Lid of a small auxiliary contact block on the front of a contactor. Positions are from the block's centre; depths run back from the case's front rim, which is 35.8 x 38 mm.

- Close the case without screws. Each end in y has four bays 7 mm wide, at x = ±4.4 and ±13.2. In each, a wall 17.95 mm out carries a barb 3.6 mm wide and 0.45 mm proud, from 1.3 to 2.4 mm deep.
- Keep the bays free for wires from 6 mm deep.
- Let a screwdriver reach four screws (heads 5.4 mm, washers 6.8 mm wide) at x = −13.2 and −4.4, y = ±9.
- Keep their terminals from lifting: front faces 9.7 mm deep, free of the washers from y = 5.5 to 6.2.
- Show a flag 4.3 x 2.5 mm at x = −8.8, y = 0.
- Stop a slider at x = 5.6, pushed forward with 0.5 N.
- Offer a flat place for a 17.5 x 7 mm label.
- Beside live parts; 60,000 a year.

Eight barbs are there to snap on to, so the lid is a 1.5 mm plate with eight tabs that fill the bays flush with the case. Each tab is 6.8 mm wide, 1 mm thick and 3.7 mm long, with a 4 x 1.3 mm slot for its barb, and ends well before the wires. The tabs must bend over the barbs, so I take unfilled nylon, flame-retardant because live terminals lie below. Glass-filled nylon would be stiffer and more brittle.

The four screw holes taper from 6.6 to about 6 mm, which guides the driver in and still holds back the 6.8 mm washers. A rib 9.7 mm long beside each hole reaches down to the terminal. It overlaps the terminal by only about 0.4 mm, since the washer begins 0.3 mm further out, so this grip wants checking on first mouldings.

The flag gets a 4.8 x 3 mm window. The other half of the plate stays plain for the label, and its rear face stops the slider. Two slides in the mould form the tabs' slots.

CAD program (CadQuery, mm):

```python
"""Block cover. x and y are from the block's centre; z points forward, with the case's front rim at z = 135.5 (BLOCK_TOP)."""

import cadquery as cq

DRAFT = 0.5
SHEET = 0.8
BLOCK_X = 17.9
BLOCK_Y = 19
BLOCK_TOP = 135.5
BLOCK_FRONT = 137
BLOCK_PITCH = 8.8
BLOCK_SCREW_Y = 9
BAY_W = 7
FLAG_X = -8.8
BLOCK_POLES = [FLAG_X - BLOCK_PITCH / 2, FLAG_X + BLOCK_PITCH / 2]
TAB_Z, TAB_SLOT_Z = 131.8, (133, 134.3)
BLOCK_SEAT = 125
BAYS = [BLOCK_PITCH * (i - 1.5) for i in range(4)]


def drafted(outline, x, y, start, end, angle):
    """Extrudes a centred outline that has its full size at start, and narrows towards end."""
    body = outline.extrude(abs(end - start), taper=angle)
    if end < start:
        body = body.rotate((0, 0, 0), (1, 0, 0), 180)
    return body.translate((x, y, start))


def block(x0, x1, y0, y1, start, end, angle=DRAFT):
    outline = cq.Workplane("XY").rect(x1 - x0, y1 - y0)
    return drafted(outline, (x0 + x1) / 2, (y0 + y1) / 2, start, end, angle)


def post(x, y, d, start, end, angle=DRAFT):
    return drafted(cq.Workplane("XY").circle(d / 2), x, y, start, end, angle)


plate = cq.Sketch().rect(2 * BLOCK_X, 2 * BLOCK_Y).vertices().fillet(0.4)
cover = (
    cq.Workplane("XY", origin=(0, 0, BLOCK_TOP))
    .placeSketch(plate)
    .extrude(BLOCK_FRONT - BLOCK_TOP, taper=DRAFT)
)

tab = block(-BAY_W / 2 + 0.1, BAY_W / 2 - 0.1, BLOCK_Y - 1, BLOCK_Y, BLOCK_TOP, TAB_Z)
tab = tab.cut(block(-2, 2, BLOCK_Y - 2, BLOCK_Y + 1, *TAB_SLOT_Z, angle=0))
for x in BAYS:
    upper = tab.translate((x, 0, 0))
    cover = cover.union(upper).union(upper.mirror("XZ"))

screw = post(0, BLOCK_SCREW_Y, 6.6, BLOCK_FRONT, BLOCK_TOP, 12)
# holds the terminal down
rib = block(-3.2, 3.2, BLOCK_SCREW_Y - 4.3, BLOCK_SCREW_Y - 3, BLOCK_TOP, BLOCK_SEAT + SHEET)
for x in BLOCK_POLES:
    hole = screw.translate((x, 0, 0))
    upper = rib.translate((x, 0, 0))
    cover = cover.cut(hole).cut(hole.mirror("XZ"))
    cover = cover.union(upper).union(upper.mirror("XZ"))

cover = cover.cut(block(FLAG_X - 2.4, FLAG_X + 2.4, -1.5, 1.5, BLOCK_FRONT, BLOCK_TOP))

result = cover
```
